Needed: 2,000 a year of the piece that closes a quadcopter's frame from below and carries its battery.

- Datum: the aircraft's centre, x to the tail.
- Above it lie four arm roots, 13 mm wide, at 45 degrees to x. It presses them against a plate on top.
- M3 screws come up through it on a 30.5 mm square and at 36.5 mm from the centre along each arm. Their heads, 5.7 mm across, lie underneath. Other pieces locate the arms.
- A battery of 250 g hangs below, lengthwise, on a rubber pad 70 x 22 mm that is stuck on. It must stay level.
- A 20 mm strap loops over this piece at x = 0, between the arms, and round the battery.
- At full thrust the battery pulls down with 16 N.

The piece has to press on four roots and give a long battery something to lie against. Both are flat jobs, so I rout it from 2.5 mm phenolic laminate.

Four ears, as wide as the arms, run to 41.5 mm from the centre and back up both screws of each root. All eight holes are 3.2 mm: the arms are located elsewhere, and close holes here would only fight that.

Two tongues, 22 mm wide, reach to x = ±35 and carry the full pad, so the pack can't tip about the middle. At that width the pad's edge stays 1.4 mm inside the heads of the inner screws. At x = 0 the sides draw in to 35 mm, and the strap lies in this waist. The inner corners between tongue and ear have a 2 mm radius, for the cutter and against cracks.

The model, in CadQuery:

```python
"""Clamp plate. Four ears under the arm roots, and a tongue fore and aft for the battery."""

import math
import cadquery as cq

CENTRE_T = 2.5
ROOT_W = 13
ARM_BOLT = 36.5  # outer root screw, along the arm
STACK = 30.5  # M3 board pattern; its screws are also the inner root screws
M3_CLEAR = 3.2
EAR_REACH, EAR_R = 41.5, 4  # the ears under the arm roots: reach from the centre, and corner radius
WAIST, WAIST_R = 17.5, 8
PAD, PAD_R = (70, 22, 3), 3  # battery pad, on the clamp plate's tongues: it keeps the pack level and off the screw heads
STACK_HOLES = [(x * STACK / 2, y * STACK / 2) for x, y in ((1, 1), (-1, 1), (-1, -1), (1, -1))]


def turned(x, y, angle):
    c, s = math.cos(math.radians(angle)), math.sin(math.radians(angle))
    return x * c - y * s, x * s + y * c


def outline(rounds):
    """A closed wire, anticlockwise, of arcs (x, y, r) and the tangents between them; a negative r is a hollow."""
    normals = []
    for (x0, y0, r0), (x1, y1, r1) in zip(rounds, rounds[1:] + rounds[:1]):
        angle = math.atan2(y1 - y0, x1 - x0) - math.acos((r0 - r1) / math.hypot(x1 - x0, y1 - y0))
        normals.append((math.cos(angle), math.sin(angle)))
    x, y, r = rounds[-1]
    wire = cq.Workplane("XY").moveTo(x + normals[-1][0] * r, y + normals[-1][1] * r)
    for k, (x, y, r) in enumerate(rounds):
        before, after = normals[k - 1], normals[k]
        wire = wire.lineTo(x + before[0] * r, y + before[1] * r).tangentArcPoint(
            (x + after[0] * r, y + after[1] * r), relative=False
        )
    return wire.close()


def both_sides(half):
    """The rounds of a symmetric outline, from those of its +y half."""
    return half + [(x, -y, r) for x, y, r in reversed(half) if y]


def ear(heading):
    return [(*turned(EAR_REACH - EAR_R, side * (ROOT_W / 2 - EAR_R), heading), EAR_R) for side in (-1, 1)]


def waist(heading):
    across = WAIST + WAIST_R - (ROOT_W / 2 + WAIST_R) * math.sqrt(2)
    return [(*turned(WAIST + WAIST_R, side * across, heading), -WAIST_R) for side in (-1, 1)]


end, side, r = PAD[0] / 2 - PAD_R, PAD[1] / 2, 2
crotch = side + r + (ROOT_W / 2 + r) * math.sqrt(2)
plate = (
    outline(both_sides([(end, side - PAD_R, PAD_R), (crotch, side + r, -r), *ear(45), *waist(90), *ear(135),
                        (-crotch, side + r, -r), (-end, side - PAD_R, PAD_R)]))
    .extrude(CENTRE_T)
    .faces(">Z")
    .workplane(origin=(0, 0, CENTRE_T))
    .pushPoints(STACK_HOLES)
    .hole(M3_CLEAR)
    .polarArray(ARM_BOLT, 45, 360, 4)
    .hole(M3_CLEAR)
)

result = plate
```
